One blower supplies both filters of a biosafety cabinet. This part carries the blower and divides its air between a plenum below and an exhaust duct above.

Datum: the centre of the plenum's opening, on its upper face.

- Plenum: a 360 x 360 mm opening in a roof 417 mm deep.
- Blower: outlet 230 wide x 120 high, facing left, centred 200 mm to the right and 90 mm up. Its flange is 280 x 160 mm, with four M6 screws at 258 x 110 mm.
- Duct: a vertical collar of 217.6 mm bore, 75 mm behind the datum.
- Flow: 0.29 m³/s in, 0.18 down and 0.11 up, at up to 500 Pa.
- Load: a 6.5 kg blower, centred about 150 mm out from its flange: 9.6 N m.
- Height: at most 190 mm.
- Flat plates close the front and rear.
- 1,000 a year; indoor air, 10 to 35 °C.

Three openings in three directions suggest a box. Two folds in 1.5 mm DC01 make its top and both sides in one piece, 400 x 400 mm and 180 mm high. The open bottom stands round the plenum's opening with 20 mm to spare on each side, where it is welded. Powder coating protects it.

The height follows from the blower: its 160 mm flange sits on the right side with 10 mm above and below.

Air leaves the blower at 0.29 / (0.23 x 0.12) = 10.5 m/s. Spread over the box's cross-section of 0.4 x 0.18 m it would move at about 4 m/s, but it has no room to spread first: the plenum's opening starts 20 mm from the blower's side and the duct's 91 mm. So it divides as a jet, still near 10 m/s, that strikes the left side. How evenly the plenum then feeds its filter is still to be measured.

The blower's moment pulls on the upper two screws with 9.6 / 0.11 = 87 N, or 44 N each. Four 8.7 mm holes take press-in M6 nuts, so the blower can be screwed on from outside once the box is closed. The duct hole lies toward the rear, leaving 16 mm of sheet behind it.

CAD program (FreeCAD, mm):

```python
"""Riser."""

import FreeCAD as App
import Part
from FreeCAD import Vector

THIN = 1.2
MEDIUM = 1.5
CLINCH = {3: 4.2, 4: 5.4, 5: 6.4, 6: 8.7}  # holes for self-clinching nuts
DECK_Z = 1395
FILTER_H = 69
GASKET_SET = 4
PLENUM_H = 90
RISER_W, RISER_H, RISER_X = 400, 180, -140
OUTLET = (230, 120)
OUTLET_SCREWS = (258, 110)
COLLAR_D = 220
EXHAUST_AT = (-40, -260)

DECK = Vector(0, -335, DECK_Z)
STACK = FILTER_H + 2 * GASKET_SET
PLENUM = DECK + Vector(0, 0, STACK + PLENUM_H)
RISER = PLENUM + Vector(RISER_X, 0, 0)
BLOWER = Vector(RISER_W / 2, 0, RISER_H / 2)
SPIGOT = Vector(RISER_X, EXHAUST_AT[1], RISER.z + RISER_H) - RISER


def grid(spot, y, z):
    return [spot + Vector(0, i * y / 2, j * z / 2) for i in (-1, 1) for j in (-1, 1)]


def block(w, h, radius):
    """A block as long as the riser, with its two long top edges rounded."""
    box = Part.makeBox(w, RISER_W, h, Vector(-w / 2, -RISER_W / 2, 0))
    edges = [e for e in box.Edges if e.CenterOfMass.z > h - 0.01 and abs(e.CenterOfMass.x) > 1]
    return box.makeFillet(radius, edges)


def hole(spot, d, axis, depth=4):
    return Part.makeCylinder(d / 2, 2 * depth, spot - axis * depth, axis)


def window(spot, y, z, radius=5):
    box = Part.makeBox(8, y, z, spot - Vector(4, y / 2, z / 2))
    edges = [e for e in box.Edges if abs(e.CenterOfMass.x - spot.x) < 0.01]
    return box.makeFillet(radius, edges)


outer = block(RISER_W, RISER_H, 2 * MEDIUM)
inner = block(RISER_W - 2 * MEDIUM, RISER_H - MEDIUM, MEDIUM)
part = outer.cut(inner)

part = part.cut(hole(SPIGOT, COLLAR_D - 2 * THIN, Vector(0, 0, 1)))
part = part.cut(window(BLOWER, *OUTLET))
for spot in grid(BLOWER, *OUTLET_SCREWS):
    part = part.cut(hole(spot, CLINCH[6], Vector(1, 0, 0)))

result = part
Part.show(result)
```
